- Links a robot's roll reducer to its tilting tool body and houses the gears between.
- Datum: where roll axis x (rearward) and tilt axis y cross.
- x = 165: roll reducer's face, pilot 56 × 4, twelve M8 on 80, 5 mm dowel at radius 40.
- y = 82: tilt reducer's flange, 160 across, eight M8 on 144; its 127 case reaches y = 43.
- y = -53 to -60: bearing 45 × 58 × 7 carries the tool body. A 45-bore seal track, 15 long, lies inside it.
- Inside: bearing 20 × 42 × 12 from x = 48; bearings 17 × 35 × 10 from y = -32 and -48; seal 24 × 40 × 7 near x = 155; a mitre 54.3 across, entering from the front.
- x = -38 to -31: a rubber-coated cap 58 × 7, pressed in last, shuts the front.
- At full tilt the tool body comes within 36 of the roll axis at x = 61.
- 600 N m peak about either axis; greased, IP65.
- 400 a year.

Two crossing bores with gears inside call for a hollow casting, and weight counts at the arm's end. So it is A356, sand cast with one core, heat treated, machined from six sides, tumbled and painted.

The neck is 65 mm thick, which leaves the tilted tool body about 4 mm. Gears enter from the nose through a 57 bore, just wider than the mitre. Behind the teeth it steps to 51, which leaves a 7 mm wall: 600,000 N mm / 16,700 mm³ = 36 MPa at peak. A 4 mm cast fillet eases the neck into the drum.

The drum, 173 across, takes the tilt reducer; its floor is milled 1 mm below the case. Opposite, a 45 mm trunnion, 24 long, carries bearing and seal track outside and the two small bearings inside, with 5 mm of wall between.

The roll reducer's pilot alone centres the body. Its dowel enters a radial slot, so it only clocks. Two M10x1 ports let grease in and out.

The model, in CadQuery:

```python
"""Wrist body."""

import math
import cadquery as cq

X, Y, Z = cq.Vector(1, 0, 0), cq.Vector(0, 1, 0), cq.Vector(0, 0, 1)


def on(at, out):
    """A face through a point; its z points out of the metal."""
    return cq.Plane(at, Y if abs(out.x) > 0.5 else X, out)


def polar(r, angle):
    return r * math.cos(math.radians(angle)), r * math.sin(math.radians(angle))


def circle_of(pcd, count):
    return [polar(pcd / 2, 180 / count + k * 360 / count) for k in range(count)]


PITCH = {8: 1.25}
DOWELS = {5: 12, 8: 20, 10: 24}  # ISO 2338: the length that goes with each diameter
BEARING_6004 = (20, 42, 12)
BORE_CLIPS = {35: (37, 1.5), 42: (44.5, 1.75)}  # DIN 472
CLIP_PLAY = 0.1
SLIP = 0.02
PRESS = 0.012
DRAFT = 1.2
DOWEL_SLOT = 2
PLUG_THREAD = 10
PLUG_PITCH = 1.0
FOREARM = 940
ZERO_HOLE = (5, 7)  # a reamed hole on each side of every axis: a two-pin gauge enters the pair only at the axis's zero

# The reducer units. Bolt circles: (pcd, count, thread); the carrier's dowel: (radius, diameter)
A4_CARRIER_BOLTS = (80, 12, 8)
A4_DOWEL = (40, 5)
A4_SPIGOT = 56
A5_CASE = 127
A5_FLANGE = 28
A5_CASE_BOLTS = (144, 8, 8)

A4_FACE = -775
WRIST_REAR = FOREARM + A4_FACE
A5_FACE = 110
DRUM_END = 104
HEAD_FRONT = -38
TRUNNION_END = -62
A5_CASE_Y = A5_FACE - A5_FLANGE
NECK = [(0, 20), (32.5, 20), (32.5, 100, 30), (37, 113, 10), (56, 132, 4), (56, WRIST_REAR + 5), (0, WRIST_REAR + 5)]
DRUM = [(0, TRUNNION_END - 4), (27.5, TRUNNION_END - 4), (27.5, -39.5), (48, -34, 3), (48, 33, 5), (68, 38, 4), (86.5, 62, 12), (86.5, DRUM_END + 5), (0, DRUM_END + 5)]
NECK_BLEND, DRUM_FLOOR, FLOOR_STOCK = 4, 42, 3  # the cast fillet round the neck's root; the inside of the drum's web, 1 under the reducer, and its stock
DRUM_CORE = [(0, 0), (23, 0), (23, DRUM_FLOOR + FLOOR_STOCK), (59.5, DRUM_FLOOR + FLOOR_STOCK), (59.5, A5_CASE_Y + 4), (77.5, A5_CASE_Y + 4), (77.5, 150), (0, 150)]
NECK_CORE = [(0, -75), (25, -75), (25, 30), (14, 41), (14, WRIST_REAR + 40), (0, WRIST_REAR + 40)]
WRIST_BACK = on((WRIST_REAR, 0, 0), X)
WRIST_NOSE = on((HEAD_FRONT, 0, 0), -X)
DRUM_FACE = on((0, DRUM_END, 0), Y)
TRUNNION_FACE = on((0, TRUNNION_END, 0), -Y)
TRUNNION = (45, 24)
NECK_BEARING = 48


def rounded_polygon(corners):
    """A wire through corners (x, y) or (x, y, radius)."""
    face = cq.Face.makeFromWires(cq.Wire.makePolygon([cq.Vector(c[0], c[1], 0) for c in corners], close=True))
    for corner in corners:
        if len(corner) > 2:
            vertex = min(face.Vertices(), key=lambda v: math.dist(v.toTuple()[:2], corner[:2]))
            face = face.fillet2D(corner[2], [vertex])
    return face.outerWire()


def turned(outline, face):
    """Revolves (radius, height) about the face's normal."""
    plane = cq.Plane(face.origin, face.xDir, -face.yDir)
    profile = rounded_polygon(outline).moved(plane.location)
    return cq.Workplane(plane).newObject([profile]).toPending().revolve(360, (0, 0, 0), (0, 1, 0))


def pad(face, d, over=7):
    """A milled face; metal stands `over` it as cast."""
    return cq.Workplane(face).circle(d / 2).extrude(over)


def bore(face, steps, lead_in=0.5):
    """Steps (diameter, depth) about one axis, each with a lead-in."""
    outline, top, wider = [(0, 0)], 0, math.inf
    for d, depth in steps:
        lead = lead_in if wider - d > 4 * lead_in else 0
        if lead:
            outline.append((d / 2 + lead, -top))
        outline += [(d / 2, -top - lead), (d / 2, -depth)]
        top, wider = depth, d
    return turned(outline + [(0, -top)], face)


def groove(face, bore_d, depth):
    """A circlip's groove in a bore, from `depth` outward."""
    d, width = BORE_CLIPS[bore_d]
    return cq.Workplane(face).workplane(offset=-depth).circle(d / 2).extrude(width + CLIP_PLAY)


def holes(face, spots, d, depth, core, drilled):
    """A pattern of blind holes, each with the drilling that it begins with."""
    outline = [(0, 0), (d / 2, 0), (d / 2, -depth), (core / 2, -depth)]
    if drilled > depth:
        outline.append((core / 2, -drilled))
    outline.append((0, -drilled - core / 2 * math.tan(math.radians(20))))
    hole = turned(outline, cq.Plane.XY()).val()
    return cq.Workplane(face).pushPoints(spots).eachpoint(lambda loc: hole.moved(loc), True)


def tapped(face, spots, thread, depth, pitch):
    return holes(face, spots, thread, depth, round(thread - pitch, 1), depth + 2.2 * pitch)


def bolts(face, circle, depth):
    """Holes on a unit's bolt circle."""
    pcd, count, thread = circle
    return tapped(face, circle_of(pcd, count), thread, depth, PITCH[thread])


def plug_hole(face):
    return tapped(face, [(0, 0)], PLUG_THREAD, 20, PLUG_PITCH)


def dowel_slot(face, r, d):
    """The slot for a dowel that clocks a piece. It points at the pilot or the first dowel, which alone centres the piece"""
    width = d + SLIP
    return cq.Workplane(face).pushPoints([(r, 0)]).slot2D(DOWEL_SLOT + width, width).extrude(-(DOWELS[d] / 2 + 1))


def zero_hole(face):
    """One of the pair that marks an axis's zero."""
    d, depth = ZERO_HOLE
    return holes(face, [(0, 0)], d, depth, d - 0.2, depth)


def scallops(side):
    face = on((0, side * 58, 0), Y * side)
    return cq.Workplane(face).pushPoints([(121.5, 21), (121.5, -21)]).slot2D(35, 16).extrude(-31)


def lump(outline, face, pull=Z):
    """A round cast body whose axis lies in the parting; its two ends fall away from the parting for draft."""
    r, low, high = max(p[0] for p in outline) + 1, min(p[1] for p in outline), max(p[1] for p in outline)
    fall = r * math.tan(math.radians(DRAFT))
    body = turned([(p[0], p[1] + 0.1 * ((p[1] == high) - (p[1] == low)), *p[2:]) for p in outline], face)
    roof = (
        cq.Workplane(cq.Plane(face.origin, pull, pull.cross(face.zDir)))
        .polyline([(0, low), (r, low + fall), (r, high - fall), (0, high), (-r, high - fall), (-r, low + fall)])
        .close()
        .extrude(r, both=True)
    )
    return body.intersect(roof)


# The casting
outer = (
    lump(DRUM, cq.Plane((0, 0, 0), -X, Y))
    .union(lump(NECK, on((0, 0, 0), X)))
    .edges(cq.selectors.BoxSelector((30, -35, -35), (60, 35, 35), boundingbox=True))
    .fillet(NECK_BLEND)
)
core = lump(DRUM_CORE, on((0, 0, 0), Y)).union(lump(NECK_CORE, on((0, 0, 0), X)))
wrist = outer.cut(core)

# The trunnion's outside
r, long = TRUNNION[0] / 2, TRUNNION[1]
wrist = wrist.cut(turned([(r - 0.5, 0), (r, -0.5), (r, -long), (36, -long), (36, 0)], TRUNNION_FACE))

# The drum
wrist = (
    wrist.cut(pad(DRUM_FACE, 178))
    .cut(bore(DRUM_FACE, [(162, DRUM_END - A5_CASE_Y), (A5_CASE, DRUM_END - DRUM_FLOOR)]))
    .cut(bore(on((0, DRUM_FLOOR + FLOOR_STOCK, 0), Y), [(119, FLOOR_STOCK), (58, DRUM_FLOOR + FLOOR_STOCK)], 0))
    .cut(bolts(on((0, A5_CASE_Y, 0), Y), A5_CASE_BOLTS, 20))
    .cut(scallops(1))
)

# The trunnion: the seat of a cross shaft's two bearings, with its circlip groove
wrist = (
    wrist.cut(pad(TRUNNION_FACE, 60))
    .cut(bore(TRUNNION_FACE, [(35, 30), (33, 56)]))
    .cut(groove(TRUNNION_FACE, 35, 4))
    .cut(scallops(-1))
)

# The nose
wrist = (
    wrist.cut(cq.Workplane(WRIST_NOSE).center(-7, 0).rect(78, 84).extrude(11).edges("|X").fillet(10))
    .cut(bore(WRIST_NOSE, [(58, 7), (57, 66), (51, 80), (42 - PRESS, NECK_BEARING + BEARING_6004[2] - HEAD_FRONT)]))
    .cut(groove(WRIST_NOSE, 42, NECK_BEARING - HEAD_FRONT))
)

# The back
wrist = (
    wrist.cut(pad(WRIST_BACK, 118))
    .cut(bore(WRIST_BACK, [(A4_SPIGOT, 5), (40, 12), (35, 106)]))
    .cut(bolts(WRIST_BACK, A4_CARRIER_BOLTS, 20))
    .cut(dowel_slot(WRIST_BACK, *A4_DOWEL))
)

# The head's plugs and the axes' zeros
wrist = (
    wrist.cut(plug_hole(on((0, 0, -48), -Z)))
    .cut(plug_hole(on((0, 0, 48), Z)))
    .cut(zero_hole(on((150, 56, 0), Y)))
    .cut(zero_hole(on((0, 74, 86.5), Z)))
)

result = wrist
```
